Behind the rear cover of a delivery robot sits a depth camera. This part closes the opening that it looks through, and should hide the camera from guests.

Datum: the robot's upright axis, at the height of the opening's middle.
- The cover is 3 mm thick. Here its outer face is a cone about the axis, with a radius of 211.7 mm at the datum, widening upward by 22 degrees from the upright.
- The opening is 165.6 × 20.6 mm seen from the front, with round corners.
- The camera looks out square to the cone. Nothing may disturb its view in the middle 155 × 15 mm.
- Its flat front, 124 mm wide, has its middle 193 mm from the axis and 5 mm above the datum.
- No screws or frame may show. The outside is wiped daily, and a push from outside must not drive the part in unnoticed.
- 2,000 a year.

To look like part of the cover, the pane continues its cone: flush outside and 3 mm thick, like the wall around it. An even thickness also keeps the view clean. It is moulded in dark polycarbonate, which is tough and hides the camera. The colour must be a dye that lets through the light that the camera works with; a black pigment would blind it.

The pane is nominally 165 × 20 mm. Its edges are drafted by 0.7 degrees, so it drops into the opening with play on each side: 0.5 mm at the ends, and up to 0.8 mm at the middle of the top edge.

A flange 2 mm thick runs round behind the cover's wall and reaches almost 4 mm past the opening. It is bonded there, out of sight, and also hides the gate. A push from outside loads this bond, so the flange runs all the way round.

Inward, the flange covers only the outer 2 mm of the pane, which leaves 161 × 16 mm clear. It also stays a few millimetres off the camera's front corners.

The model, in OpenSCAD:

```openscad
// Camera window. Origin on the robot's axis at floor level, 860 below the datum; the window faces +y.

$fn = 96;

WALL = 3;
LAP = 8;                        // bonded flanges behind the shells
LAP_T = 2;
BODY_Z = 297;
BODY_R = 225;
WAIST_Z = 590;
WAIST_R = 205;
SHOULDER_Z = 910;
SHOULDER_R = 228;
SCOOP_Z0 = 795;
SCOOP_Z1 = 895;
CAMERA_Z = 860;
CAMERA_TILT = 22;
CAMERA_WINDOW = [165, 20];
CORNER_R = 8;

plane_y = 175;
amount = 60;
lap = LAP / 2;
draft = 0.7;

// The centre of the circle through three points.
function arc_center(a, b, c) =
    let (u = b - a, v = c - a)
    a + [v[1] * (u * u) - u[1] * (v * v), u[0] * (v * v) - v[0] * (u * u)] / (2 * cross(u, v));

WAIST_CENTER = arc_center([BODY_R, BODY_Z], [WAIST_R, WAIST_Z], [SHOULDER_R, SHOULDER_Z]);
WAIST_ARC_R = norm([WAIST_R, WAIST_Z] - WAIST_CENTER);

function body_r(z) = WAIST_CENTER[0] - sqrt(pow(WAIST_ARC_R, 2) - pow(z - WAIST_CENTER[1], 2));

function scoop_r(z, depth) =
    body_r(SCOOP_Z1) + (z - SCOOP_Z1) * tan(CAMERA_TILT) - depth / cos(CAMERA_TILT);

// The body behind the camera's scoop, so deep under its skin: a cone that looks down.
module skin(depth) {
    z0 = SCOOP_Z0 - 20;
    translate([0, 0, z0])
        cylinder(h = SHOULDER_Z - z0, r1 = scoop_r(z0, depth), r2 = scoop_r(SHOULDER_Z, depth), $fn = 480);
}

// The window's outline, grown and run out along +y; a taper narrows it on the way.
module prism(grow, taper = 0) {
    r = CORNER_R + grow;
    hull()
        for (x = [-1, 1], z = [-1, 1])
            translate([x * (CAMERA_WINDOW[0] / 2 - CORNER_R), plane_y,
                       CAMERA_Z + z * (CAMERA_WINDOW[1] / 2 - CORNER_R)])
                rotate([-90, 0, 0])
                    cylinder(h = amount, r1 = r, r2 = r - amount * tan(taper));
}

difference() {
    union() {
        // bonded flange
        intersection() {
            prism(lap);
            skin(WALL);
        }
        // pane, flush with the skin
        intersection() {
            prism(0, draft);
            skin(0);
        }
    }
    skin(WALL + LAP_T);
    // opening in the flange, up to the back of the pane
    intersection() {
        prism(-2);
        skin(WALL);
    }
}
```
